On the left of a robot's forearm, customers plug in a 15-pin D-sub. Its socket needs a support that also keeps the cables behind it off a running belt.

Datum: the top of the rear one of two M3 standoffs; x forward, y across, z outward. The second standoff is at x 19. The socket faces forward at x 33, centred on y -5, z 11.4. It has a 30.8 x 12.5 flange, screws 25 apart and a 19.2 x 10 body. A moulded cover leaves 18.5 mm above the standoffs and begins 0.7 mm in front of x 33. Belt and pulleys reach to 2 mm below the standoffs' tops. The cables arrive near (-32, 32) and must be tied there.

Plugging in pushes with 50 N. The socket's shell must be earthed through its support. Make it for 600 robots a year.

Support, shield and earth path can all be one bent sheet: 1.52 mm steel, laser cut, folded once and zinc plated, so that the socket's shell bears on a conducting surface.

The floor is 41.5 mm wide and runs back 48 mm behind the rear standoff. It lies between cables and belt, flat on the standoffs, with nothing below it to touch the pulleys.

The front wall stands 18.2 mm high. That covers the socket's flange, whose top is at 17.7, and stays under the cover. The push of a plug bends the fold with about 50 × 11.4 / (41.5 × 1.52² / 6) = 36 MPa.

A flat tongue, 10 mm wide and 15 long, leaves the floor's side where the cables arrive. Its wider head holds the tie, so a tug on the cables does not reach the solder joints.

The model, in CadQuery:

```python
"""Left socket bracket. The brief's datum, the top of the rear standoff, is at (510, -16, 0) here."""

import cadquery as cq

SHEET = 1.52
CLEAR = {3: 3.4, 4: 4.5, 5: 5.5, 6: 6.6, 8: 9}
TONGUE = 10
D_SUB = {15: (30.8, 25, 19.2), 25: (53, 47, 41.2)}  # shells E and B: flange, screws, body
FORK_SOCKETS = {"user": (-21, 11.4)}  # y and z of each socket's centre on its bracket
GUARD_FRONT = 543
GUARD_HEIGHT = 18.2
GUARD_BEND = 1.5
GUARD_TONGUE = 15
GUARD = (462, -38.5, 3)  # rear edge and sides
GUARD_HOLES = [(510, -16), (529, -16)]
GUARD_TIE = (478, 3)  # root of the tongue that its cables are tied to

GUARD_FOLD = GUARD_FRONT - SHEET - GUARD_BEND

back, low, high = GUARD

# floor, bend and wall
bracket = (
    cq.Workplane("XZ", origin=(0, high, 0))
    .moveTo(back, 0)
    .lineTo(GUARD_FOLD, 0)
    .tangentArcPoint((GUARD_BEND + SHEET, GUARD_BEND + SHEET))
    .lineTo(GUARD_FRONT, GUARD_HEIGHT)
    .lineTo(GUARD_FRONT - SHEET, GUARD_HEIGHT)
    .lineTo(GUARD_FRONT - SHEET, GUARD_BEND + SHEET)
    .tangentArcPoint((-GUARD_BEND, -GUARD_BEND))
    .lineTo(back, SHEET)
    .close()
    .extrude(high - low)
    .edges("(|Z and <X) or (|X and >Z)")
    .fillet(3)
)

# tongue with a crosspiece at its end
x, y = GUARD_TIE
tongue = (
    cq.Workplane(origin=(x, y + (GUARD_TONGUE - 1) / 2, 0))
    .rect(TONGUE, GUARD_TONGUE + 1)
    .extrude(SHEET)
)
crosspiece = (
    cq.Workplane(origin=(x, y + GUARD_TONGUE - 2, 0))
    .rect(TONGUE + 4, 4)
    .extrude(SHEET)
    .edges("|Z")
    .fillet(1)
)
bracket = bracket.union(tongue.union(crosspiece))

# screw holes in the floor
bracket = bracket.cut(
    cq.Workplane().pushPoints(GUARD_HOLES).circle(CLEAR[3] / 2).extrude(SHEET)
)

# D-sub socket in the wall
_, screws, body = D_SUB[15]
y, z = FORK_SOCKETS["user"]
opening = (
    cq.Workplane("YZ", origin=(GUARD_FRONT, y, z))
    .rect(body + 0.6, 10.6)
    .extrude(-SHEET)
    .edges("|X")
    .fillet(1.5)
)
screw_holes = (
    cq.Workplane("YZ", origin=(GUARD_FRONT, y, z))
    .pushPoints([(-screws / 2, 0), (screws / 2, 0)])
    .circle(1.6)
    .extrude(-SHEET)
)
bracket = bracket.cut(opening).cut(screw_holes)

result = bracket
```
